- A roof over a robot's lidar, to keep rain and low sun off it, without blocking the forward half-circle of its view.
- Datum: the lidar's axis, at the level of the plastic deck.
- Lidar: 103 mm diameter, standing 47 mm above the deck in a 113 mm hole. A cup of 110 mm outside diameter stands round it and ends level with the deck. The deck ends 18 mm ahead of the axis, so nothing can stand in front.
- Deck screws: two 4.5 mm holes, 90 mm aft and 44 mm to each side, reached from beneath.
- Aerial feet, 20 mm diameter, stand 50 mm aft and 70 mm to each side.
- A cable grommet begins about 180 mm aft.
- Sun, hose water, the odd knock from a hand.
- 50 a year.

The roof has to hang forward over the lidar with no post in the view, so it is a cantilever held from behind. I make it one long shell, 116 mm wide with round ends, which passes 2 mm inside each aerial foot. The front is cut away below 47 mm as far back as 7 mm behind the axis, which leaves about 194° open.

This keeps low sun off from behind only. In front the edge stands just 6.5 mm out from the lidar, so sun at 30° is shaded from no more than the top 4 mm, and slanting rain wets the window too. A brow deep enough to stop that would close the view, since a sun low ahead stands among the lidar's own beams. So in front no roof can meet both needs of the brief. I ask whoever picks the lidar for one sealed to IP65, against hose water, and rated to work in 100,000 lux, which is full sunlight. Even then drops on the window shorten its range, and it sees poorly straight into the sun. The lead engineer has to choose: accept that, or give up the top of the forward view for a deeper brow.

The shell is 3 mm thick and its crown rises to 63 mm, so water runs off and the roof is stiff. A 2 mm wall behind the lidar keeps its light out of the hollow rear. The two screw bosses are 10 mm across and 18 mm high, each tied to the side wall by a rib. Their 3.1 mm holes take tapping screws from below, so no head shows or leaks on top.

An undercut shell with inner walls would need a costly mould. At 50 a year powder-printed PA12 needs none, and paint shields it from the sun.

The model, in FreeCAD:

```python
"""Lidar cap."""

import math

import FreeCAD as App
import Part
from FreeCAD import Vector

DECK_Z = 615
LIDAR_Z = 590
LIDAR_H = 72
CUP_D = 110
CAP_R, CAP_REAR_X, CAP_WALL, CAP_EAVE, CAP_CROWN, CAP_OPEN, CAP_FOOT = 58, 80, 3, 50, 63, 7, (4, 2)
CAP_SCREWS = [(90, -44), (90, 44)]
UP = Vector(0, 0, 1)
AFT = Vector(1, 0, 0)


def boss(d, low, high, at=(0, 0)):
    return Part.makeCylinder(d / 2, high - low, Vector(*at, low))


def block(x, y, z):
    """A box between two values on each axis."""
    return Part.makeBox(x[1] - x[0], y[1] - y[0], z[1] - z[0], Vector(x[0], y[0], z[0]))


def profile(points, arc_middle):
    """A face with straight sides, closed by an arc from the last point to the first."""
    arc = Part.Arc(points[-1], arc_middle, points[0]).toShape()
    return Part.Face(Part.Wire(Part.makePolygon(points).Edges + [arc]))


def cap_body(wall):
    r = CAP_R - wall
    eave = CAP_EAVE - wall * 0.7
    crown = CAP_CROWN - wall

    # The roof arc is level at the crown, so its centre lies on the Z axis
    rise = crown - eave
    roof_r = (r**2 + rise**2) / (2 * rise)
    a = math.atan2(rise, r)
    arc_middle = Vector(0, roof_r * math.sin(a), crown - roof_r * (1 - math.cos(a)))

    half = profile([Vector(0, 0, crown), Vector(0, 0, 0), Vector(0, r, 0), Vector(0, r, eave)], arc_middle)
    full = profile(
        [Vector(0, -r, eave), Vector(0, -r, 0), Vector(0, r, 0), Vector(0, r, eave)],
        Vector(0, 0, crown),
    )

    front = half.revolve(Vector(0, 0, 0), UP, 180)
    rear = front.mirror(Vector(CAP_REAR_X / 2, 0, 0), AFT)
    middle = full.extrude(AFT * CAP_REAR_X)
    return middle.multiFuse([front, rear]).removeSplitter()


def make_lidar_cap():
    foot = Part.makeCylinder(CAP_R + CAP_FOOT[0], CAP_FOOT[1], Vector(CAP_REAR_X, 0, 0), UP, 180)
    foot.rotate(Vector(CAP_REAR_X, 0, 0), UP, -90)

    cap = cap_body(0).fuse(foot).removeSplitter()
    cap = cap.cut(cap_body(CAP_WALL))
    cap = cap.cut(block((-CAP_R - 1, CAP_OPEN), (-CAP_R - 1, CAP_R + 1), (0, LIDAR_Z + LIDAR_H - DECK_Z)))

    inside = [block((CUP_D / 2 + 2, CUP_D / 2 + 4), (-CAP_R + 1, CAP_R - 1), (0, CAP_EAVE))]  # light baffle
    for x, y in CAP_SCREWS:
        inside.append(boss(10, 0, 18, (x, y)))
        inside.append(block((x - 1.5, x + 1.5), sorted((y, math.copysign(CAP_R - 2, y))), (0, 18)))
    cap = cap.multiFuse(inside).removeSplitter()

    for p in CAP_SCREWS:
        cap = cap.cut(boss(3.1, 0, 14, p))
    return cap


result = make_lidar_cap()
Part.show(result)
```
